- Link in a welding robot's wrist: it joins the bend axis (y) to the hollow roll axis (x). Datum: where they cross.
- Bend hub: sits on a face at y = -42 with an 86 mm spigot. Its M4 holes lie on a 95 mm circle every 45°, none at +x.
- Bevel gear on the bend axis: 82 mm across, reaching in to y = -27.9.
- Roll bearing: 80 mm outside, x = 50 to 63. Its clamp ring stands in front of x = 65, with eight M3 on 88 mm.
- Bevel gear on the roll axis: 73.5 mm across, x = 32.6 to 50. Rear seal: 52 mm outside, x = 28 to 32.
- A press anvil must reach the bend shaft's end from the inner side. A 22 × 4 mm cap then seals the way.
- Torch cable: 40 mm clear along x.
- Moments up to 120 N m. Grease inside, spatter outside. 3,000 a year.

Two axes at right angles, each with a gear room, suggest two short drums that run into each other: 106 mm across on the bend axis and 96 mm on the roll axis. The cable passes beside the first and through the second.

At 3,000 a year a gravity die pays. A356 is light at the end of the arm, and a sand core forms the roll bore. All seats are then bored from three sides: 86 H7 for the hub, 80 H7 for the bearing, 52 H7 for the seal and 22 H7 for the cap.

The bearing's rim is 8 mm thick, with the M3 threads in its middle. The hub gets seven M4 threads, because an eighth at +x would break into the roll gear's room. The floor behind the bend gear lies at y = -27.2, so 0.7 mm stays free. It is 4.2 mm thick in the middle, enough to hold the 4 mm cap in a 22 H7 hole. Two M8 × 1 ports let grease in and out.

The model, in build123d:

```python
"""Wrist housing."""

import math
from functools import cache
from typing import NamedTuple
from build123d import *

X = Vector(1, 0, 0)
Y = Vector(0, 1, 0)
HERE = Location()
PITCH = {3: 0.5, 4: 0.7, 5: 0.8, 6: 1, 8: 1.25, 10: 1.5, 12: 1.75, 16: 2, 20: 2.5}  # ISO 261, coarse
CLEARANCE = {3: 3.4, 4: 4.5, 5: 5.5, 6: 6.6, 8: 9, 10: 11, 12: 13.5, 16: 18}  # ISO 273
COUNTERBORE = {3: 6.5, 4: 8, 5: 10, 6: 11, 8: 15, 10: 18, 16: 32}
CLINCH = {4: (5.4, 7.9), 5: (6.4, 8.7)}  # self-clinching nuts: hole, body
PRESS, H7_MEAN = 0.02, 0.02
RING_PRESS = 0.01
CAP = "ISO4762"
SUNK = "ISO10642"
LEAD_IN = 0.5


def facing(way, at=(0, 0, 0), x=None):
    """A place whose z axis points that way."""
    return Plane(origin=at, z_dir=way, x_dir=x or (Y if abs(Vector(way).X) > 0.9 else X)).location


def polar(radius, angle, about=(0, 0)):
    return about[0] + radius * math.cos(math.radians(angle)), about[1] + radius * math.sin(math.radians(angle))


def spots(frame, points, z, way=1):
    """Places on the level z of a frame, looking along its z axis or against it."""
    return [frame * Pos(x, y, z) * Rot(0 if way > 0 else 180, 0, 0) for x, y in points]


def circle_of(count, diameter, start=0):
    return [polar(diameter / 2, start + 360 * k / count) for k in range(count)]


def chained(arcs):
    """The face inside a row of corners (one point) and arcs (three points), joined by lines."""
    edges = []
    for this, following in zip(arcs, arcs[1:] + arcs[:1]):
        if len(this) == 3:
            edges.append(Edge.make_three_point_arc(*this))
        if (this[-1] - following[0]).length > 1e-5:
            edges.append(Edge.make_line(this[-1], following[0]))
    face = Face(Wire(edges))
    return face if face.normal_at().Z > 0 else -face


def outline(corners):
    """A circle of that diameter, or a polygon of (x, y) and (x, y, radius) corners."""
    if isinstance(corners, Face):
        return corners
    if not isinstance(corners, list):
        return Face(Wire.make_circle(corners / 2))
    arcs = []
    for before, corner, after in zip(corners[-1:] + corners, corners, corners[1:] + corners[:1]):
        p, radius = Vector(*corner[:2]), corner[2] if len(corner) > 2 else 0
        a, b = (Vector(*before[:2]) - p).normalized(), (Vector(*after[:2]) - p).normalized()
        half = math.radians(a.get_angle(b)) / 2
        leg = radius / math.tan(half)
        arcs.append([p + a * leg, p + (a + b).normalized() * (radius / math.sin(half) - radius), p + b * leg] if radius else [p])
    return chained(arcs)


def drafted(low, high, reach):
    """A slab between two levels of y that thins toward both sides of a parting at x = 0."""
    fall = reach * math.tan(math.radians(1.1))
    return [(0, low), (reach, low + fall), (reach, high - fall), (0, high), (-reach, high - fall), (-reach, low + fall)]


def turn(corners, place=HERE, mode=Mode.ADD):
    revolve(place * Plane.XZ.location * outline(corners), Axis.Z.located(place), mode=mode)


def pad(corners, start, end, place=HERE, taper=0, mode=Mode.ADD):
    """An outline extruded from one level of a place to another, narrowing by its draft."""
    face = place * Pos(0, 0, start) * outline(corners)
    extrude(face if end > start else -face, abs(end - start), taper=taper, mode=mode)


SIDE = Plane.XZ.location  # outlines in x and z; its levels are -y
END = Plane.YZ.location  # outlines in y and z; its levels are x


class Pocket(NamedTuple):
    """A milled face, seat or window: its floor lies at place, and it is open for height above."""
    place: Location
    shape: object
    height: float
    fit: bool = False  # a finished seat, with a lead-in

    def solids(self):
        if not self.fit:
            return [self.place * Solid.extrude(outline(self.shape), (0, 0, self.height))]
        r, h = self.shape / 2, self.height
        return [self.place * Solid.revolve(Plane.XZ * outline([(0, 0), (r, 0), (r, h - LEAD_IN), (r + LEAD_IN, h), (0, h)]), 360, Axis.Z)]


class Drilled(NamedTuple):
    """A hole with its mouth at place; d is a thread's major diameter."""
    place: Location
    d: float
    depth: float
    pitch: float = 0
    blind: bool = False
    countersink: float = 0

    def solids(self):
        r, core, floor = self.d / 2, (self.d - self.pitch) / 2, -self.depth - 2 * self.pitch
        mouth = [(self.countersink / 2, 0), (r, r - self.countersink / 2)] if self.countersink else [(r, 0)]
        end = [(core, -self.depth), (core, floor)] * bool(self.pitch) + [(0, floor - 0.36 * core)] if self.blind else [(0, -self.depth)]
        return [self.place * Solid.revolve(Plane.XZ * outline([(0, 0), *mouth, (r, -self.depth), *end]), 360, Axis.Z)]


def bores(frame, mouth, *lengths):
    """Pockets on a frame's axis, from the level mouth inward: each (diameter, to level) or (diameter, to level, its fit).
    Seats over 100 are drawn at their mean size, to which an end mill is gauged in"""
    pockets = []
    for diameter, floor, *fit in lengths:
        if fit:
            diameter = round(diameter + (-(PRESS if diameter > 30 else RING_PRESS) if fit == ["N7"] else H7_MEAN if diameter > 100 else 0), 2)
        pockets.append(Pocket(spots(frame, [(0, 0)], floor, mouth - floor)[0], diameter, abs(mouth - floor), bool(fit)))
        mouth = floor
    return pockets


def machine(cuts):
    """Takes pockets and holes out of the part that is being built."""
    large = [c for c in cuts if isinstance(c, Pocket) and c.shape not in COUNTERBORE.values()]
    for batch in [*([c] for c in large), [c for c in cuts if isinstance(c, Pocket) and c.shape in COUNTERBORE.values()],
                  [c for c in cuts if isinstance(c, Drilled)]]:
        if batch:
            add([solid for cut in batch for solid in cut.solids()], mode=Mode.SUBTRACT)


class Screws(NamedTuple):
    """A set of like screws: where their heads bear, and the length that they clamp."""
    d: int
    length: int
    seats: list
    grip: float
    head: str = CAP

    def clear(self, start=0, end=None, sunk=0):
        """Clearance holes between two depths under the heads, with counterbores sunk deep."""
        cone = 2.24 * self.d * (self.head == SUNK and not start)
        holes = [Drilled(s * Pos(0, 0, -start), CLEARANCE[self.d], (end or self.grip) - start, countersink=cone) for s in self.seats]
        return holes + [Pocket(s, COUNTERBORE[self.d], sunk) for s in self.seats if sunk]

    def tapped(self, through=0):
        depth = through or self.length - self.grip + 2 * PITCH[self.d]
        return [Drilled(s * Pos(0, 0, -self.grip), self.d, depth, PITCH[self.d], blind=not through) for s in self.seats]

    def clinched(self, sheet):
        """Holes for self-clinching nuts in a sheet of that thickness."""
        return [Drilled(s * Pos(0, 0, -self.grip), CLINCH[self.d][0], sheet) for s in self.seats]

    def at(self, frame):
        return self._replace(seats=[frame * s for s in self.seats])


DRAIN_D = 8
CASE_BORE = 86
DISC_FACE, DISC_INNER, SIDE_DISC = 42, 24, 106
J5_HUB_SCREWS = Screws(4, 12, spots(HERE, circle_of(8, 95)[1:], 47), 47 - DISC_FACE, SUNK)
NOSE_D, NOSE_REAR, NOSE_FLOOR, NOSE_FRONT, J6_BEARING_X = 96, 26, 32, 65, 50
J6_RING_SCREWS = Screws(3, 12, spots(HERE, circle_of(8, 88, 22.5), NOSE_FRONT + 6), 6)
WRIST_PORTS = [facing(Y, (41, NOSE_D / 2 - 0.5, 0)), SIDE * Rot(0, 0, 112.5) * facing(X, (SIDE_DISC / 2 - 0.5, 0, 34))]  # the bevel gears' grease inlet and outlet
ANVIL_WAY = 22
DISC_FLOOR = 27.2
WRIST_CUTS = [*(Drilled(p * Pos(0, 0, 0.5), DRAIN_D, 11, 1) for p in WRIST_PORTS), *bores(SIDE, 50, (SIDE_DISC + 1, DISC_FACE), (CASE_BORE, DISC_FLOOR, "H7")),
              *bores(SIDE, DISC_INNER - 1, (ANVIL_WAY, DISC_FLOOR + 1, "H7")),
              *bores(END, NOSE_FRONT + 4, (NOSE_D + 6, NOSE_FRONT), (80, J6_BEARING_X, "H7"), (76, NOSE_FLOOR), (48, NOSE_REAR + 4)),
              *bores(END, NOSE_FLOOR, (52, NOSE_REAR + 2, "H7"), (47, NOSE_REAR - 3)),
              *J5_HUB_SCREWS.at(SIDE).tapped(), *J6_RING_SCREWS.at(END).tapped()]


@cache
def wrist_casting():
    with BuildPart() as wrist:
        for frame, radius, rear, front, edge in ((SIDE, SIDE_DISC / 2, DISC_INNER - 1, DISC_FACE + 3.5, 5), (END, NOSE_D / 2, NOSE_REAR - 1.5, NOSE_FRONT + 3.5, 10)):
            with BuildPart():  # a drum, its two faces drafted from the parting
                turn([(0, rear - 0.2), (radius, rear - 0.2, edge), (radius, front + 1), (0, front + 1)], frame)
                pad(drafted(rear, front, 55), -60, 60, frame * END, mode=Mode.INTERSECT)
    return wrist.part


def point(frame, *at):
    return [round(v, 3) for v in (frame * Pos(*at or (0, 0, 0))).position]


def way(frame, *direction):
    return [round(v, 6) for v in ((frame * Pos(*direction or (0, 0, 1))).position - frame.position).normalized()]


def end(on, by, place, **more):
    return {"on": on, "by": by, "at": point(place), "out": way(place), **more}


with BuildPart() as wrist:
    add(wrist_casting())
    machine(WRIST_CUTS)

result = wrist.part
```
